Current of about 1 A has to pass from soldered leads into a brass terminal post on a tattoo machine. The piece is clamped with some 560 N between the post's end face, up to 8 mm across, and a nylon insulator 10 mm across and 1 mm thick, on an M4 screw; behind the insulator lies the metal frame, of opposite polarity. A 0.5 mm coil wire and a 0.6 mm capacitor lead join it side by side, and their solder should stay at least 3 mm from the frame's wall behind the insulator. Each machine takes two, which makes 60,000 a year.

Solder and clamping both suit brass, so this is a stamping in 0.6 mm C260, tinned. The 9 mm disc covers the post's face and stays inside the insulator's rim, and its 4.3 mm hole clears the M4 screw.

A flat tab would hold its solder only 1 mm from the frame. I therefore bend the tab 90° away from it, starting 5.2 mm from the middle, with an inside radius of 0.6 mm. The eye's centre then lies 2.5 mm below the disc, and 2.5 + 0.6 + 1 = 4.1 mm from the wall behind the insulator. The eye's near edge is 4.1 - 0.7 = 3.4 mm from it, so the solder keeps its 3 mm only if it spreads no more than 0.4 mm past the eye towards the bend. On a tinned tab it readily spreads 1 mm, which brings it to 3.4 - 1 = 2.4 mm, so the tab as drawn is too short. `LUG_DROP` must grow from 2.5 to 3.5 mm, which leaves such a joint 3.4 mm from the wall.

The eye is 1.4 mm across for two leads that need 1.1 mm side by side. A tab 3.4 mm wide leaves 1 mm of metal on each side of it, and 1 mm fillets join tab and disc.

The model, in OpenSCAD:

```openscad
// Lug.

$fn = 96;

LUG_D = 9;
LUG_T = 0.6;
LUG_HOLE = 4.3;
LUG_W = 3.4;
LUG_EYE_D = 1.4;
LUG_BEND_X = 5.2;  // the tab is bent down, so that its solder stands clear of the frame
LUG_R = 0.6;
LUG_DROP = 2.5;
LUG_FILLET = 1;  // between the ring and the tab

eps = 0.01;

function arc(r, from, to, n = $fn / 4) =
    [for (i = [0 : n])
        let (a = from + (to - from) * i / n)
        [LUG_BEND_X + r * cos(a), -LUG_R + r * sin(a)]];

module ring() {
    cylinder(d = LUG_D, h = LUG_T);
}

module tab() {
    rotate([90, 0, 0])
        linear_extrude(LUG_W, center = true)
            polygon(concat(
                [[0, 0]],
                arc(LUG_R, 90, 0),
                [[LUG_BEND_X + LUG_R, -LUG_DROP],
                 [LUG_BEND_X + LUG_R + LUG_T, -LUG_DROP]],
                arc(LUG_R + LUG_T, 0, 90),
                [[0, LUG_T]]
            ));
}

// fills the corner between the ring and the +y side of the tab
module corner_fillet() {
    y = LUG_W / 2 + LUG_FILLET;
    x = sqrt(pow(LUG_D / 2 + LUG_FILLET, 2) - y * y);
    linear_extrude(LUG_T)
        difference() {
            polygon([[0, 0], [x, 0], [x, y]]);
            translate([x, y]) circle(LUG_FILLET);
        }
}

module eye(d, extra = 0) {
    translate([LUG_BEND_X + LUG_R - extra, 0, -LUG_DROP])
        rotate([0, 90, 0])
            cylinder(d = d, h = LUG_T + 2 * extra);
}

module lug() {
    difference() {
        union() {
            ring();
            tab();
            corner_fillet();
            mirror([0, 1, 0]) corner_fillet();
            eye(LUG_W);
        }
        translate([0, 0, -eps])
            cylinder(d = LUG_HOLE, h = LUG_T + 2 * eps);
        eye(LUG_EYE_D, eps);
    }
}

lug();
```
